This is the rear half of a small robot's top cover, used in damp, dusty poultry houses with ammonia in the air. Sizes in mm from the floor at mid-wheelbase, x forward.
- It closes a tub whose rim lies at z 167. The tub's opening is 275 x 153, centred at x 10, with a foam seal round it that stands 1 proud.
- The tub's tail is at x -156, rounded R20 at the top. A rear panel begins at z 135 and stays free.
- Four M6 screws at x -129 and -38.5, y ±89, pass through metal sleeves, 9 in diameter, whose 10.6 flanges seat at z 177.5.
- The front half of the cover begins at x 15: 194 wide, top at z 187.5, edges R20, skin 2 thick. The joint must be spray-tight and permanent.
- It carries 1 kg of instruments on M4 screws; their bracket will be drilled to suit.
- A hand may lean on it with 100 N.
- 60 a year.

The skin continues the front half's section, 2 mm thick, and is printed upright in resin so that supports mark only the inside.

The load that sizes it is the leaning hand. Two ribs run between the side walls, 190 mm apart, and are 16 deep including the skin. With the hand over one rib, 100 x 190 / 4 = 4.8 N m. With 30 mm of skin acting (136 mm³) the stress is 35 MPa. The four M4 inserts for the instruments sit in bosses on these ribs, at 51.5 x 100.

A flat flange 2 mm thick presses the foam seal along the three closed sides. At the tail the skin curls 20.5 below the rim, so water runs off outside the joint and still clears the rear panel.

At the front a tongue, 2 thick and 8 long, slides under the other half with a glue gap of 0.15. The screw heads sink into recesses of 11, below the deck.

The model, in CadQuery:

```python
"""Deck shell."""

import cadquery as cq

TAIL = -156
SEAM = 167
BLEND_R = 20
WALL = 2
HATCH_X = 10
HATCH_L = 275
HATCH_W = 153
HATCH_R = 5
PLAY, CURL_PLAY, GLUE_GAP = 0.3, 0.5, 0.15  # between printed pieces, at each end of the shell, and across a bonded seat
INSERTS = {3: (4.6, 5, 6.4, 0.6), 4: (5.6, 6, 7.6, 0.6), 6: (8.7, 8, 10.6, 0.8)}
INSERT_DEPTH = {3: 6.5, 4: 7.5, 6: 11}
SHELL_Y, DECK, CURL_R, SIDE_R, CURL_END = 97, 187.5, 40, 20, 146.5
LAP_X = 15
LAP_L = 8
SCREW_X, SCREW_PITCH, SCREW_Y, SCREW_SEAT, SCREW_RECESS = -129, 90.5, 89, 177.5, 11
SLEEVE_D = 9
DECK_RIBS, DECK_RIB_H, PAYLOAD_Y, PAYLOAD_BOSS = (-90, SCREW_X + SCREW_PITCH), 14, 50, (11, 9.5)  # the payload is screwed down at the ribs
PAYLOAD_SEATS = [(x, y) for x in DECK_RIBS for y in (-PAYLOAD_Y, PAYLOAD_Y)]
SHELL_SEATS = [(SCREW_X + k * SCREW_PITCH, y) for k in range(2) for y in (-SCREW_Y, SCREW_Y)]


def shell_section(wall, start, length):
    """The shell across the robot, that far inside its skin, drawn out along x."""
    return (
        cq.Workplane("YZ", origin=(start, 0, DECK - wall - 25))
        .rect(2 * (SHELL_Y - wall), 50)
        .extrude(length)
        .edges("|X and >Z")
        .fillet(SIDE_R - wall)
    )


def side_block(tail, end, bottom, top, radius):
    """A block across the robot, rounded at its upper tail edge."""
    return (
        cq.Workplane("XZ", origin=((tail + end) / 2, 0, (bottom + top) / 2))
        .rect(end - tail, top - bottom)
        .extrude(SHELL_Y + 1, both=True)
        .edges("|Y and >Z and <X")
        .fillet(radius)
    )


def shell_body(wall):
    """The cover behind the lap as one solid; with a wall given, the room inside it."""
    tail = TAIL - CURL_PLAY - WALL + wall
    side = side_block(tail, LAP_X, CURL_END, DECK - wall, CURL_R - wall)
    return side.intersect(shell_section(wall, 2 * TAIL, -4 * TAIL))


def shell_fittings():
    """Sealing flange, screw bosses and ribs under the deck."""
    hatch = (
        cq.Workplane("XY", origin=(HATCH_X, 0, SEAM))
        .rect(HATCH_L, HATCH_W)
        .extrude(WALL)
        .edges("|Z")
        .fillet(HATCH_R)
    )
    flange = (
        cq.Workplane("XY", origin=(HATCH_X, 0, SEAM))
        .rect(2 * HATCH_L, 3 * SHELL_Y)
        .extrude(WALL)
        .cut(hatch)
    )
    bosses = (
        cq.Workplane("XY", origin=(0, 0, SEAM))
        .pushPoints(SHELL_SEATS)
        .circle(SCREW_RECESS / 2 + WALL)
        .extrude(DECK - SEAM)
    )
    ribs = (
        cq.Workplane("XY", origin=(0, 0, DECK))
        .pushPoints([(x, 0) for x in DECK_RIBS])
        .rect(WALL, 2 * SHELL_Y)
        .extrude(-(WALL + DECK_RIB_H))
    )
    payload_bosses = (
        cq.Workplane("XY", origin=(0, 0, DECK))
        .pushPoints(PAYLOAD_SEATS)
        .circle(PAYLOAD_BOSS[0] / 2)
        .extrude(-PAYLOAD_BOSS[1])
    )
    return flange.union(bosses).union(ribs).union(payload_bosses)


room = shell_body(WALL).cut(shell_fittings())
tub = side_block(TAIL - CURL_PLAY, LAP_X + LAP_L, SEAM - 50, SEAM, BLEND_R)
outside, _, flange_d, flange_t = INSERTS[4]

deck = (
    shell_body(0)
    .cut(room)
    .cut(tub)
    .copyWorkplane(cq.Workplane("XY", origin=(0, 0, DECK)))
    .pushPoints(SHELL_SEATS)
    .cboreHole(SLEEVE_D + GLUE_GAP, SCREW_RECESS, DECK - SCREW_SEAT, DECK - SEAM)
    .copyWorkplane(cq.Workplane("XY", origin=(0, 0, DECK)))
    .pushPoints(PAYLOAD_SEATS)
    .cboreHole(outside + GLUE_GAP, flange_d + PLAY, flange_t, INSERT_DEPTH[4])
)

# The tongue that is glued under the cover's front half
for inset, length, bottom in ((WALL / 2, -LAP_L / 2, SEAM + WALL / 2), (WALL + GLUE_GAP, LAP_L, SEAM + WALL + PLAY)):
    below = cq.Workplane("XY", origin=(LAP_X, 0, bottom)).rect(4 * LAP_L, 3 * SHELL_Y).extrude(-50)
    tongue = (
        shell_section(inset, LAP_X, length)
        .cut(shell_section(2 * WALL + GLUE_GAP, LAP_X, length))
        .cut(below)
    )
    deck = deck.union(tongue)

result = deck
```
